Two formed ABS half-shells, 1 mm thick, meet edge to edge along the belly of a small drone's nose, and this part must join them from inside. Measured aft of the nose tip, frames stand at 30 to 33 mm and from 277 mm on, and a third at 214 to 217 mm can be notched to let the part through; the keel's outer face lies 40 mm above the datum at station 60, 28 at 110, 18 at 180 and 11 at 260, at the bottom of a rounded section. A hard landing may pull the halves apart with 50 N, and 60 drones are built a year.

Butted edges alone offer 1 mm × 240 mm = 240 mm² of glue, loaded in the worst way. A strip inside, 16 mm wide, laps about 8 mm on each half. That is some 1900 mm² a side, so 50 N shears the bond with only 0.03 MPa.

The keel curves along its length and across it, and a flat strip would touch only in places. I therefore form the strip from ABS to the same curve, 0.1 mm inside the shell for the glue, and trim it. ABS also bonds to the shells with the same adhesive and gives with them.

It is 0.8 mm thick, which keeps the notch in the middle frame shallow. It runs from station 36 to 276, so it stops 3 mm behind the first frame and 1 mm before the last and passes the middle one in one piece.

The model, in build123d:

```python
"""Fore keel strip. Lies along the keel, in the middle frame's notch."""

import functools
import math
from bisect import bisect
from build123d import *

GLUE = 0.1  # bond line between strip and shell
HULL = [
    (0, 1, 75, 77, 76, 2, 2),
    (1, 3.5, 73, 79.5, 76, 2, 2),
    (3, 6.5, 70.5, 83, 76, 2, 2),
    (10, 13.5, 63.5, 92, 76, 2, 2),
    (30, 27.5, 51.5, 110, 76, 2, 2.1),
    (60, 43.5, 40, 131, 76, 2, 2.2),
    (110, 61, 28, 160, 76, 2.05, 2.4),
    (180, 77, 18, 187, 76, 2.2, 2.7),
    (260, 87, 11, 204, 76, 2.45, 3),
    (340, 92, 7, 209, 76, 2.65, 3.2),
    (420, 93, 5, 207, 74, 2.65, 3.3),
    (500, 91, 4, 197, 70, 2.5, 3.3),
    (580, 86, 4, 180, 62, 2.3, 3.3),
    (660, 78, 6, 152, 52, 2.15, 3.2),
    (740, 70, 7, 117, 44, 2.1, 3),
    (820, 62, 7, 84, 37, 2.1, 3),
    (880, 56, 7, 60, 32, 2.3, 3),
    (915, 52, 8, 45, 28, 2.5, 3),
    (935, 44, 13, 36, 25, 2.5, 2.8),
    (945, 28, 19, 30, 25, 2.4, 2.4),
]
HULL_END = HULL[-1][0]
HULL_DRAFT = 0.03  # each half leans in from the centre seam
SHELL = 1
STRIP, STRIP_WIDTH = 0.8, 16  # strips inside the seam, on which both halves lap
FORE_KEEL, AFT_KEEL, SPINE = (36, 276), (570, 920), (218, 820)  # their stations
STROBE_X = 470
LIGHT_HOLE = 6.3


def band(x0, x1, y0, y1, radius=0):
    """A rectangle by its limits."""
    with BuildSketch() as sketch:
        with Locations(((x0 + x1) / 2, (y0 + y1) / 2)):
            RectangleRounded(x1 - x0, y1 - y0, radius) if radius else Rectangle(x1 - x0, y1 - y0)
    return sketch.face()


@functools.cache
def hull_row(x):
    """The hull's sizes at station x, on smooth curves through its rows."""
    spread = lambda s: math.sqrt(max(s, 0)) - math.sqrt(HULL_END + 3 - s)  # opens out the round ends
    knots = [spread(row[0]) for row in HULL]
    k = min(max(bisect(knots, spread(x)) - 1, 0), len(knots) - 2)

    def slope(i, j):
        steps = [(knots[n + 1] - knots[n], HULL[n + 1][j] - HULL[n][j]) for n in (i - 1, i) if 0 <= n < len(knots) - 1]
        return sum(rise / run**2 for run, rise in steps) / sum(1 / run for run, _ in steps)

    h = knots[k + 1] - knots[k]
    t = (spread(x) - knots[k]) / h
    return [(1 - t) ** 2 * ((1 + 2 * t) * HULL[k][j] + t * h * slope(k, j)) + t**2 * ((3 - 2 * t) * HULL[k + 1][j] + (t - 1) * h * slope(k + 1, j))
            for j in range(1, 7)]


def hull_point(x, turn):
    """The starboard skin at station x, turn degrees round from the keel to the spine."""
    half, keel, spine, mid, above, below = hull_row(x)
    out, down = math.sin(math.radians(turn)), math.cos(math.radians(turn))
    power, high = (below, mid - keel) if down > 0 else (above, spine - mid)
    full = (abs(out) ** power + abs(down) ** power) ** (-1 / power)
    y = half * full * out
    return Vector(x, y, mid - (high - HULL_DRAFT * y) * full * down)


def hull_normal(x, turn):
    return (hull_point(x, turn + 0.5) - hull_point(x, turn - 0.5)).cross(hull_point(x + 0.02, turn) - hull_point(x - 0.02, turn)).normalized()


def hull_wire(x, inset=0):
    """The section at station x, inset from the skin."""
    points = []
    for turn in range(0, 181, 12):
        source = x
        for _ in range(5 if inset else 1):
            point = hull_point(source, turn) - hull_normal(source, turn) * inset
            source = min(max(source + 0.8 * (x - point.X), 0.05), HULL_END)
        points.append(Vector(x, point.Y if turn % 180 else 0, point.Z))
    ways = [Vector(0, 1, HULL_DRAFT) * points[1].Y, Vector(0, -1, HULL_DRAFT) * points[-2].Y]
    half = Edge.make_spline(points, ways, parameters=list(range(len(points))), scale=False)
    return Wire([half, half.mirror(Plane.XZ)])


@functools.cache
def hull(inset=0, start=0, end=HULL_END):
    """The fuselage as a solid between two stations; its sections crowd toward nose and tail."""
    first, last = (math.acos(1 - 2 * x / HULL_END) for x in (start, end))
    count = max(6, round((last - first) * 12))
    between = [HULL_END * (1 - math.cos(first + (last - first) * k / count)) / 2 for k in range(1, count)]
    return Solid.make_loft([hull_wire(x, inset) for x in (start, *between, end)])


def inner_hull(inset):
    return hull(inset, 4 * SHELL, HULL_END - SHELL)


def strobe_seat():
    return Plane(hull_point(STROBE_X, 180), (0, 1, 0), hull_normal(STROBE_X, 180))


stations = FORE_KEEL

with BuildPart() as strip:
    with BuildSketch(Plane.XY.offset(HULL[0][4])):
        add(band(*stations, -STRIP_WIDTH / 2, STRIP_WIDTH / 2))
    extrude(amount=150 if stations == SPINE else -80)
    if stations == AFT_KEEL:
        split(bisect_by=Plane.XY.offset(HULL[-1][4]), keep=Keep.BOTTOM)
    add(inner_hull(SHELL + GLUE), mode=Mode.INTERSECT)
    add(inner_hull(SHELL + GLUE + STRIP), mode=Mode.SUBTRACT)
    if stations == SPINE:
        with Locations(strobe_seat()):
            Cylinder(LIGHT_HOLE / 2, 8, mode=Mode.SUBTRACT)

result = strip.part
```
